The covers of a massage head must hang on the robot's side of its force sensor. Your part is what they hang on: it is trapped between the tool face, 63 across, and an adapter, 66 across.

Origin on the tool axis, x toward the head's barrel. Through the clamped area pass a 31.46 pilot, four M6 screws on a 50 circle at 45°, a 6 mm dowel at (25, 0), and perhaps the tips of four M4 screws on a 54 circle from 22.5°. The covers' M3 posts meet at (80, 46), (80, −46) and (−31, −24), above and below you.

Staff may lift the head by its cover with 150 N, mostly at the barrel. Leads loop up from a circuit board between x 62 and 92, y −20 and 18; leave them room. The shell's inside is a circle of radius 52 about (80, 0), joined to a box ±41 wide that narrows to ±34.5 at x −38. 200 a year.

All three cover posts lie in one plane with the clamped joint, so a flat plate does it: 3.04 mm 6061, laser-cut and anodised, with no bends.

The plate is forked. Two prongs reach the posts beside the barrel, and the gap between them leaves the board's leads free. Each prong is about 16.4 mm wide at its narrowest, 25 mm from its post. If the two share a lift of 150 N, each sees 75 × 25 = 1,875 N mm on 25 mm³, or about 75 MPa. That is well under the alloy's yield.

The middle hole is 31.7, so the pilot passes through and centres the adapter directly on the robot. The dowel gets 6.2 and the M6 screws 6.6. Four holes of 4.5 keep long sensor screws from pushing the plate off its seat. The outline, 122 × 101, follows the shell and stays clear of it all round.

The part in FreeCAD (millimetres):

```python
"""Head frame."""

import math
import FreeCAD as App
import Part
from FreeCAD import Vector

TOOL_PCD = 50
TOOL_RECESS = 31.5
BARREL_X = 80
FRAME_T = 3.04
SENSOR_PCD = 54
SHELL_POSTS = {(BARREL_X, -46): -90, (BARREL_X, 46): 90, (-31, -24): 180}  # lid above and shell below stand on posts here; the way to the shell's wall
FRAME_HALF = [(-36, -34, 10), (12, -40, 30), (55, -40, 10), (72, -50.5, 5), (86, -50.5, 5), (86, -38, 5), (45, -16, 10)]  # corners of the forked plate between those posts
CLEARANCE = {2.5: 2.9, 3: 3.4, 4: 4.5, 5: 5.5, 6: 6.6, 8: 9, 12: 13}


def sin(degrees):
    return math.sin(math.radians(degrees))


def cos(degrees):
    return math.cos(math.radians(degrees))


def bolt_circle(pcd, count, start=0):
    return [(pcd / 2 * cos(a), pcd / 2 * sin(a)) for a in (start + 360 * k / count for k in range(count))]


def rounded_outline(corners):
    """A face through corners (x, y, radius)."""
    points = [Vector(x, y, 0) for x, y, radius in corners]
    arcs = []
    for i, (x, y, radius) in enumerate(corners):
        corner = points[i]
        back = (points[i - 1] - corner).normalize()
        ahead = (points[(i + 1) % len(points)] - corner).normalize()
        half_angle = back.getAngle(ahead) / 2
        setback = radius / math.tan(half_angle)
        inward = (back + ahead).normalize()
        arcs.append((
            corner + back * setback,
            corner + inward * (radius / math.sin(half_angle) - radius),
            corner + ahead * setback,
        ))
    edges = []
    for i, (start, middle, end) in enumerate(arcs):
        edges.append(Part.LineSegment(arcs[i - 1][2], start).toShape())
        edges.append(Part.Arc(start, middle, end).toShape())
    return Part.Face(Part.Wire(edges))


SENSOR_SCREWS = bolt_circle(SENSOR_PCD, 4, 22.5)


def head_frame():
    """Clamped between tool flange and adapter, it carries lid, shell and hose, so that none of them bears on the force sensor."""
    outline = rounded_outline(FRAME_HALF + [(x, -y, r) for x, y, r in FRAME_HALF[::-1]])
    plate = outline.extrude(Vector(0, 0, FRAME_T))

    holes = [(0, 0, TOOL_RECESS / 2 + 0.1)]
    holes += [(x, y, CLEARANCE[6] / 2) for x, y in bolt_circle(TOOL_PCD, 4, 45)]
    holes.append((TOOL_PCD / 2, 0, 3.1))  # the dowel
    holes += [(x, y, CLEARANCE[4] / 2) for x, y in SENSOR_SCREWS]  # room for their tips
    holes += [(x, y, CLEARANCE[3] / 2) for x, y in SHELL_POSTS]
    return plate.cut([Part.makeCylinder(r, FRAME_T + 2, Vector(x, y, -1)) for x, y, r in holes])


result = head_frame()
Part.show(result)
```
